The lower half of a drone's removable battery case holds a 25 × 44 × 13 mm pouch cell and a 21 × 6 × 1 mm board with a blade socket on top and a 7.5 × 5 × 2.5 mm USB Micro-B socket below, with a charge lamp that must show 6.2 mm to the left of the socket's middle, facing forward. In mm from the case's front end, the centre line and the rails it slides on: the bay is 27.9 wide, with 45° corner blocks that cross rail height 11.7 from the centre; two fixed contact blades at ±3.5, 0.8 thick and 3.4 tall from height 9.6, reach 5.5 into the case; the lid joins at 13.6. The aircraft's floor lies 0.2 below the rails, is 1.2 thick, and has an opening 15.6 wide whose rear edge is at 47.25, through which a finger must free the case without tools. Nothing that moves may touch the cell.

A latch that works by finger and never gets lost should be part of the case, so the tray is an ABS injection moulding with a tongue cut from its floor. The tongue is 13 mm long and 12 mm wide, and thins from 1.9 mm at the root to 1.0 mm. Its 1 mm barb reaches 0.8 mm into the opening. Bending it that far takes about 10 N if the root is rigid, less as the floor gives; this needs testing.

The cell lies on ribs, 2.1 mm above the floor, which leaves a pocket for the latch and for a guard over it. A wall between board and cell backs the board and its blade socket.

The lower corners are bevelled to pass the bay's blocks, so an upside-down pack is stopped. The nose tapers to find the mouth, and ears at the tail give a grip. The walls are 1 mm. One slide forms the charging port, 0.45 mm clear round its socket.

The model, in CadQuery:

```python
"""Pack tray. The case's front end is at y = -10 and the top of the rails at z = 13.4; y runs toward the tail, and left is +x."""

from math import atan2, cos, radians, tan
import cadquery as cq

FAR = 140
WALL = 1.2
THIN = 1.0
PLAY = 0.1
GRIP = 0.05
DRAFT = 1.0
RIB_DRAFT = 0.6
PACK_W = 27.6
PACK_FRONT = -10
PACK_BACK = 45
PACK_Z = 13.4
PACK_SEAM = 27
PACK_KEY, PACK_NOSE, PACK_EAR = 2.5, (1.4, 3.5), 1.4
CELL, CELL_Y, CELL_Z = (25, 44, 13), 20.7, 16.5
LATCH_ROOT = 24
LATCH_TIP = 37
LATCH_W = 12
BARB_L = 4.5
BARB_H = 1
LATCH_T = 1.9
GUARD_FRONT = 19
GUARD_BACK = 41
GUARD_T = 0.8
CONTACT_X = 3.5
CONTACT_Z = 23
PACK_BOARD, PACK_BOARD_Y, PACK_BOARD_Z = (21, 6), -5.8, 20.5
USB, USB_PLAY, CHARGE_LAMP_X = (7.5, 5, 2.5), 0.45, 6.2  # USB Micro-B socket: width, depth, height
BOARD_T = 1


def rise(run, angle):
    return abs(run) * tan(radians(angle))


def whole(half):
    """A symmetric outline from its left half."""
    return [*half, *[(-x, *rest) for x, *rest in reversed(half)]]


def both(body):
    """A body and its mirror image."""
    return body.mirror("YZ", union=True)


def rect(x0, x1, y0, y1, r):
    return [(x0, y0, r), (x1, y0, r), (x1, y1, r), (x0, y1, r)]


def outline(points, z, inset):
    """The closed line through (x, y, corner radius) at height z, moved inward by inset; convex and counterclockwise."""
    spots = [cq.Vector(x, y, z) for x, y, r in points]
    corners = []
    for k, spot in enumerate(spots):
        into = (spot - spots[k - 1]).normalized()
        out = (spots[(k + 1) % len(spots)] - spot).normalized()
        turn = atan2(into.cross(out).z, into.dot(out))
        spot = spot + cq.Vector(0, 0, 1).cross(into + out).normalized() * (inset / cos(turn / 2))
        r = points[k][2] - inset
        run = r * tan(turn / 2)
        middle = spot + (out - into).normalized() * (r / cos(turn / 2) - r)
        corners.append((spot - into * run, middle, spot + out * run))
    edges = []
    for (start, middle, end), after in zip(corners, corners[1:] + corners[:1]):
        edges.append(cq.Edge.makeThreePointArc(start, middle, end))
        edges.append(cq.Edge.makeLine(end, after[0]))
    return cq.Wire.assembleEdges(edges)


def pad(points, z0, z1, draft, inset):
    """A rounded outline raised from z0 to z1, narrowing by the draft."""
    return cq.Solid.makeLoft(
        [outline(points, z0, inset), outline(points, z1, inset + rise(z1 - z0, draft))], True
    )


def block(x0, x1, y0, y1, z0, z1, draft=0.0):
    """A square-cornered block from z0 to z1, narrowing by the draft."""
    width, depth, inset = x1 - x0, y1 - y0, rise(z1 - z0, draft)
    return (
        cq.Workplane("XY", origin=((x0 + x1) / 2, (y0 + y1) / 2, z0))
        .rect(width, depth)
        .workplane(offset=z1 - z0)
        .rect(width - 2 * inset, depth - 2 * inset)
        .loft(ruled=True)
    )


def across(profile, half=FAR):
    """Extrudes a side view (y, z) right across."""
    return cq.Workplane("YZ").polyline(profile).close().extrude(half, both=True)


PACK = whole([(PACK_W / 2 - PACK_NOSE[0], PACK_FRONT, 1.6), (PACK_W / 2, PACK_FRONT + PACK_NOSE[1], 4), (PACK_W / 2, PACK_BACK, 1.6)])
USB_FRONT, USB_Z = PACK_BOARD_Y - PACK_BOARD[1] / 2, PACK_BOARD_Z - USB[2] / 2


def pack_tub(wall=0.0):
    """The outside of the tray, with a ramp under its nose and the two bevels that key it; with a wall, the room inside it."""
    half, bevel, ramp = PACK_W / 2, PACK_Z + wall * 1.4, PACK_Z + wall * 1.1
    key = (
        cq.Workplane("XZ")
        .polyline([(half - PACK_KEY - 2, bevel - 2), (half + 1, bevel + PACK_KEY + 1), (half + 1, bevel - 2)])
        .close()
        .extrude(FAR, both=True)
    )
    nose = across([(PACK_FRONT, ramp + PACK_NOSE[0]), (PACK_FRONT + 2 * PACK_NOSE[1], ramp - PACK_NOSE[0]), (PACK_FRONT, ramp - PACK_NOSE[0])])
    tub = cq.Workplane(obj=pad(PACK, PACK_SEAM, PACK_Z + wall, RIB_DRAFT, wall))
    return tub.cut(key).cut(key.mirror("YZ")).cut(nose)


def charge_openings():
    """The port for a USB Micro-B plug, and the hole that shows the charge lamp."""
    port = rect(-USB[0] / 2, USB[0] / 2, USB_Z - USB[2] / 2, USB_Z + USB[2] / 2, 0.4)
    port = pad(port, -USB_FRONT, -PACK_FRONT + 1, -DRAFT, -USB_PLAY).moved(cq.Location(cq.Plane.XZ()))
    depth = USB_FRONT - PACK_FRONT + 1
    lamp = cq.Solid.makeCone(
        1.4 / 2,
        1.4 / 2 - rise(depth, DRAFT),
        depth,
        pnt=cq.Vector(CHARGE_LAMP_X, PACK_FRONT - 1, USB_Z + 0.5),
        dir=cq.Vector(0, 1, 0),
    )
    return cq.Workplane(obj=port).union(cq.Workplane(obj=lamp))


floor, half, guard, board = PACK_Z + THIN, LATCH_W / 2, CELL_Z - GUARD_T, PACK_BOARD[0] / 2 + GRIP

# The cell lies on two ribs and on the guard, which closes the latch's pocket and stops the latch
ribs = both(block(7.5, 8.5, 0, GUARD_FRONT - PLAY, floor, CELL_Z))
ribs = ribs.union(both(block(7.5, 8.5, 0, GUARD_BACK, floor, guard)))
for y in (LATCH_ROOT - WALL, LATCH_TIP + THIN + 0.5):
    ribs = ribs.union(block(-8, 8, y, y + WALL, floor, guard))
ribs = ribs.union(
    across([(LATCH_ROOT - 10, floor), (LATCH_ROOT, floor), (LATCH_ROOT, PACK_Z + LATCH_T), (LATCH_ROOT - 4, PACK_Z + LATCH_T)], 8)
)
# The board lies on two ribs, between two stops that put its socket in line with the blades
ribs = ribs.union(both(block(8, 9.1, PACK_FRONT + 0.6, PACK_BOARD_Y + PACK_BOARD[1] / 2, floor, PACK_BOARD_Z, RIB_DRAFT)))
ribs = ribs.union(both(block(board - 0.05, PACK_W / 2, PACK_BOARD_Y + 1, PACK_BOARD_Y + 2, floor, PACK_BOARD_Z + BOARD_T, RIB_DRAFT)))
ribs = ribs.intersect(pack_tub(THIN / 2))

ears = both(block(PACK_W / 2 - 2, PACK_W / 2 + PACK_EAR, PACK_BACK - 1.5, PACK_BACK, PACK_SEAM, PACK_Z + PACK_KEY + 1, RIB_DRAFT))
part = pack_tub().union(ears).cut(pack_tub(THIN)).union(ribs)
# A wall backs the socket and shields the cell
part = part.union(
    block(-6.5, 6.5, PACK_BOARD_Y + PACK_BOARD[1] / 2 + GRIP, CELL_Y - CELL[1] / 2 - GRIP, floor, PACK_SEAM + 1, RIB_DRAFT)
)
slit = (
    cq.Workplane("XY", origin=(0, 0, PACK_Z - 1))
    .polyline(whole([(half, LATCH_TIP), (half, LATCH_ROOT), (half + THIN, LATCH_ROOT), (half + THIN, LATCH_TIP + THIN)]))
    .close()
    .extrude(floor + 0.5 - (PACK_Z - 1))
)
latch = across([(LATCH_TIP, floor), (LATCH_TIP, PACK_Z - BARB_H), (LATCH_TIP - 1.8, PACK_Z - BARB_H),
                (LATCH_TIP - BARB_L, PACK_Z), (LATCH_ROOT, PACK_Z), (LATCH_ROOT, PACK_Z + LATCH_T)], half)
contacts = both(block(CONTACT_X - 0.9, CONTACT_X + 0.9, PACK_FRONT - 1, PACK_FRONT + 2, PACK_SEAM + 1, CONTACT_Z - 0.5, DRAFT))
part = part.cut(slit).union(latch).cut(contacts).cut(charge_openings())

result = part
```
